Coolant from a rack's hose turns through an elbow and runs straight into an ultrasonic flow meter. This part is the straight run. Distances are from the meter's end face, against the flow.

- A welded union tail fills the first 36 mm; its pipe end is 33.7 mm outside with 2 mm wall, in stainless 316.
- At the far end is a 316L weld elbow of the same section, turning down on a 38 mm radius. The axis of its outlet may lie at most 325 mm from the datum.
- The meter wants at least six pipe bores of straight flow.
- Air rising from the hose must be let out before the meter, through a 20 mm boss welded on top with a G1/4 port.
- 60 l/min of glycol coolant; 30 bar without yielding; the hose pulls down 50 N.
- 3,000 a year.

Straight length is what this pipe is for. Six bores of 29.7 mm are 178 mm; I make the tube 173 mm long, which with the tail gives 209 mm, or seven bores. The elbow's outlet then lies 247 mm from the meter, well inside the room.

Stock 316 tube, 33.7 × 2 mm, matches both neighbours at the welds. Pressure of 30 bar gives 3 × 33.7 / (2 × 2) = 25 MPa, and the hose's 50 N adds about 7 MPa at the tail.

A 14 mm hole in the crown opens into the boss. I put it 20 mm from the elbow's end, where air arrives first and where the disturbance is farthest from the meter, 189 mm away. The boss's edge still clears the elbow's weld by 10 mm.

The tube is sawn to length and the hole drilled in a jig.

CAD program (CadQuery, mm):

```python
"""Outlet pipe. z runs against the flow from the union tail's weld, 36 mm from the meter's end face; y is up.

The _AT stations are distances from the axis of the return header, which lies 348 mm downstream of that face.
"""

import cadquery as cq

PIPE_D = 33.7
PIPE_WALL = 2
BEND_R = 38
PIPE_BORE = PIPE_D - 2 * PIPE_WALL
CONTROL_AT = 185
VENT_AT = 537
OUTLET_AT = 595
NOSE_END = 55
TAIL_L = 36
METER_L = 108
VENT_HOLE = 14  # in the pipe, under the boss
METER_AT = CONTROL_AT + NOSE_END
TAIL_AT = METER_AT + METER_L
PIPE_AT, ELBOW_AT = TAIL_AT + TAIL_L, OUTLET_AT - BEND_R


def make_ring(outside, bore, thickness):
    return cq.Workplane("XY").circle(outside / 2).circle(bore / 2).extrude(thickness)


vent = (
    cq.Workplane("ZX")
    .moveTo(VENT_AT - PIPE_AT, 0)
    .circle(VENT_HOLE / 2)
    .extrude(PIPE_D)
)
pipe = make_ring(PIPE_D, PIPE_BORE, ELBOW_AT - PIPE_AT).cut(vent)

result = pipe
```
